- The stiff base of an upholstered chair seat; foam and 1 mm coated cloth go over it.
- Bears a patient of 150 kg, 1,500 N, who may sit down hard in the middle.
- Datum: chair centre line and the line through the front legs.
- Rests on two wooden battens, 40 mm wide, centred 180 mm either side and running from 170 to 400 mm back.
- M6 screws come up through the battens at ±180 mm, 214 and 356 mm back. Their tee nuts have barrels 7.5 mm across and 9 mm long.
- Front legs leave 581 mm between them.
- At either front corner, depending on the side in use, a moving strap reaches 47 mm back, between 218 and 228 mm from the centre line.
- 150 a year.

Between the battens the board spans 360 mm. A full 1,500 N in the middle makes 1,500 × 0.36 / 4 = 135 N m, and across 391 mm of 12 mm plywood that is about 14 MPa. Sitting down hard can double this to about 29 MPa. Birch plywood, good for about 40 MPa along its face grain, carries that; softwood plywood may not. So the board must be birch, with the face grain running from batten to batten. The thickness also buries the 9 mm tee nuts.

Plywood takes staples and glue for the cover, and a router cuts outline and holes in one clamping with no tool to pay for.

The board is 522 mm wide and 391 mm deep, 1 mm inside the finished cushion all round to leave room for the cloth. Its front corners are cut off long and slanting, 72 mm across by 130 mm back on the cushion's outline, because the strap would otherwise run into them. Both are cut, since the strap may pass on either side. The rear corners are cut 41 × 41 mm, and all corners are rounded so that the cloth pulls over them smoothly.

Four 7.5 mm holes take the tee nuts.

CAD program (CadQuery, mm):

```python
"""Seat board."""

import cadquery as cq

SEAT_RAILS = (190, 380)
SEAT_SCREW_X = 180
TAB_OUT = 24
PLYWOOD = 12
VINYL = 1
TEE_NUT_HOLE = 7.5

# The cushion's outline, over the vinyl
half = 262
near, far = 27, 420
near_clip, far_clip = (72, 130), (41, 41)
corner = 25
screws = [
    (x, y)
    for x in (-SEAT_SCREW_X, SEAT_SCREW_X)
    for y in (SEAT_RAILS[0] + TAB_OUT, SEAT_RAILS[1] - TAB_OUT)
]

side = [
    (half - near_clip[0], near),
    (half, near + near_clip[1]),
    (half, far - far_clip[1]),
    (half - far_clip[0], far),
]

board = (
    cq.Workplane("XY")
    .polyline(side + [(-x, y) for x, y in side[::-1]])
    .close()
    .offset2D(-VINYL)
    .extrude(PLYWOOD)
    .edges("|Z")
    .fillet(corner - VINYL)
)

# Tee nut holes
board = (
    board.faces(">Z")
    .workplane(origin=(0, 0, PLYWOOD))
    .pushPoints(screws)
    .hole(TEE_NUT_HOLE)
)

result = board
```
